Sliding upper column of a drummer's stool. All heights are from the mouth of the outer tube.

- Outer tube: 21.8 mm bore, clear for 262 mm below the mouth, where a cross pin blocks it.
- Lock: an M8 bolt with a plain shank crosses both tubes 7 mm below the mouth and carries the sitter.
- Seat: a socket, 21.7 mm bore and 30 mm deep, sits on the top end. At the highest setting its floor is 173 mm above the mouth.
- Height settings 30 mm apart or less, over at least 90 mm.
- Load: 900 N, up to 100 mm off the axis in any direction. The stool itself tips at 116 mm at the earliest, and the post should survive that lean.
- With seat and bolt removed, it must not vanish into the tube.
- Visible and handled in damp rooms; 50,000 a year.

Cold-drawn S355 tube of 21.3 mm fits both bores with 0.5 and 0.4 mm of play. Five 8.2 mm cross holes, 27 mm apart, give 108 mm of adjustment.

The holes set the wall. An off-centre weight bends the exposed post equally all along, so the weakest hole governs. With a 3.2 mm wall, 356 mm³ remains there, and 900 N at 116 mm gives 293 MPa. A 2 mm wall would leave 278 mm³ and yield at 375 MPa.

The first hole is 105 mm from the lower end, so 112 mm stays in the tube at full height and spreads the tilting force. At the lowest setting the post reaches 220 mm down, clear of the pin. The length of 285 mm leaves 22 mm to grip if it drops onto that pin.

Each hole is countersunk to 10 mm on one side. The tube is sawn, drilled in a jig, polished and chromed.

The part in CadQuery (millimetres):

```python
"""Post."""

import cadquery as cq

POST_D, POST_L = 21.3, 285  # stands out of the tube even when it drops on the stop pin
POST_WALL = 3.2
HEIGHTS, HEIGHT_STEP, HEIGHT_HOLE, HEIGHT_SINK = 5, 27, 8.2, 10
FIRST_HOLE = 105  # above the post's lower end

post = (
    cq.Workplane("XY")
    .circle(POST_D / 2)
    .circle(POST_D / 2 - POST_WALL)
    .extrude(POST_L)
    .copyWorkplane(cq.Workplane("YZ", origin=(POST_D / 2, 0, 0)))
    .pushPoints([(0, FIRST_HOLE + i * HEIGHT_STEP) for i in range(HEIGHTS)])
    .cskHole(HEIGHT_HOLE, HEIGHT_SINK, 90)
)

result = post
```
